- Drives a vehicle's front axle from its gearbox: chain ISO 606 12A (pitch 19.05, rollers 11.91, 12.6 between the plates, plates up to 18.1 high).
- The axle's sprocket has 24 teeth and should turn 2.2 times slower.
- Shaft: involute spline, module 1, 33 teeth, profile shift -0.1, 20 degrees, 34.8 mm over the tips. It has no shoulder here.
- On the same shaft another sprocket's hub ends 35 mm from this chain's middle plane; the two may touch.
- Worst load: 230 N m, which is a chain pull of 7 kN, in both directions.
- Up to about 620 rpm straight ahead and 900 in a turn, with some grit and little oil.
- Two a vehicle, 80 a year.

24 teeth and 2.2:1 give 11 teeth, on a pitch circle of 67.6 mm. So few teeth wear quickly in grit, hence C45 with induction-hardened teeth. The blank is turned, the tooth gaps milled and the spline broached right through.

The rim is 11.5 mm wide, to run between plates 12.6 apart, with its tips chamfered to lead the chain on.

With 11 teeth the plates come down to about 47 mm across, so the hub may be only 45. Over the spline that still leaves 4.8 mm of steel. The spline's flanks see about 12 MPa at 230 N m, if half of the teeth bear.

The hub is 29.25 mm long and ends 35 mm from the chain's plane, where it meets its neighbour. The two sprockets thus space each other. An M8 set screw, 7 mm from the hub's end, keeps the sprocket from creeping along the shaft.

CAD program (CadQuery, mm):

```python
"""Output sprocket. z = 0 is the rim's free face, and the hub points to +z; the chain's middle plane lies at z = 5.75."""

import math
import cadquery as cq

EDGE = 0.5  # chamfer on turned edges


def polar(radius, angle, centre=(0, 0)):
    return centre[0] + radius * math.cos(math.radians(angle)), centre[1] + radius * math.sin(math.radians(angle))


def sin(angle):
    return math.sin(math.radians(angle))


DRIVE_SPLINE = (1, 33, -0.1)  # module, teeth, shift
PRESSURE_ANGLE = 20


def tip_d(gear):
    module, teeth, shift = gear
    return module * (teeth + 2 + 2 * shift)


CHAIN_PITCH = 19.05
ROLLER_D = 11.91
OUTPUT_TEETH = 11
OUTPUT_TIP = 76
TOOTH_W = 11.5
TOOTH_EDGE = 1.5
CHAIN_YS = (258, 328)
OUTPUT_SHROUD = 45  # hub and groove of the 11-tooth sprockets lie under the chain's plates, ISO 606 12A
SET_SCREW = 8
SET_SCREW_BACK = 7


def pitch_r(teeth):
    return CHAIN_PITCH / 2 / sin(180 / teeth)


def flank(gear, inner_r, outer_r):
    """(radius, half angle) at the foot, middle and tip of an involute tooth's flank."""
    module, teeth, shift = gear
    alpha = math.radians(PRESSURE_ANGLE)
    base = module * teeth / 2 * math.cos(alpha)
    on_base = (math.pi / 2 + 2 * shift * math.tan(alpha)) / teeth + math.tan(alpha) - alpha
    points = []
    for r in (inner_r, inner_r + 0.42 * (outer_r - inner_r), outer_r):
        a = math.acos(base / r)
        points.append((r, math.degrees(on_base - math.tan(a) + a)))
    return points


def pilot_d(gear):
    module, teeth, _ = gear
    return module * (teeth - 1.6)


def socket(gear):
    """The outline of inner teeth, with a gap on +x."""
    module, teeth, _ = gear
    side = flank(gear, pilot_d(gear) / 2 - 0.1, tip_d(gear) / 2 + 0.25 * module)
    outline = cq.Workplane("XY")
    for k in range(teeth):
        middle = k * 360 / teeth
        up, down = ([polar(r, middle + hand * half) for r, half in side] for hand in (-1, 1))
        outline = outline.lineTo(*up[0]) if k else outline.moveTo(*up[0])
        outline = outline.threePointArc(up[1], up[2]).lineTo(*down[2]).threePointArc(down[1], down[0])
    return outline.close()


SEAT_R, SEAT_OPEN, FLANK_LENGTH = ROLLER_D / 2 + 0.15, 57, 9


def tooth_gap(teeth):
    """The roller's seat on +x and its two flanks: flank's end, seat's end, bottom, seat's end, flank's end."""
    roller = (pitch_r(teeth), 0)
    ends = {hand: polar(SEAT_R, 180 - hand * SEAT_OPEN, roller) for hand in (-1, 1)}
    tips = {hand: polar(FLANK_LENGTH, hand * (90 - SEAT_OPEN), ends[hand]) for hand in (-1, 1)}
    return [tips[-1], ends[-1], (roller[0] - SEAT_R, 0), ends[1], tips[1]]


teeth = OUTPUT_TEETH
# The hubs of two sprockets on one shaft meet midway between the chains.
length = TOOTH_W + (CHAIN_YS[1] - CHAIN_YS[0] - TOOTH_W) / 2
tip_r, hub_r = OUTPUT_TIP / 2, OUTPUT_SHROUD / 2
bore_r = pilot_d(DRIVE_SPLINE) / 2 - 0.1

wheel = (
    cq.Workplane("XZ")
    .polyline([
        (bore_r + EDGE, 0),
        (tip_r - TOOTH_EDGE, 0),
        (tip_r, TOOTH_EDGE),
        (tip_r, TOOTH_W - TOOTH_EDGE),
        (tip_r - TOOTH_EDGE, TOOTH_W),
        (hub_r, TOOTH_W),
        (hub_r, length - EDGE),
        (hub_r - EDGE, length),
        (bore_r + EDGE, length),
        (bore_r, length - EDGE),
        (bore_r, EDGE),
    ])
    .close()
    .revolve(360, (0, 0, 0), (0, 1, 0))
)

gap = tooth_gap(teeth)
one = (
    cq.Workplane("XY")
    .moveTo(*gap[1])
    .threePointArc(gap[2], gap[3])
    .lineTo(*gap[4])
    .lineTo(gap[4][0] + 5, 0)
    .lineTo(*gap[0])
    .close()
    .extrude(TOOTH_W)
)
for k in range(teeth):
    wheel = wheel.cut(one.rotate((0, 0, 0), (0, 0, 1), 360 * k / teeth))

wheel = wheel.cut(socket(DRIVE_SPLINE).extrude(length))

set_screw_hole = cq.Workplane("YZ", origin=(0, 0, length - SET_SCREW_BACK)).circle(SET_SCREW / 2).extrude(40)
wheel = wheel.cut(set_screw_hole)

result = wheel
```
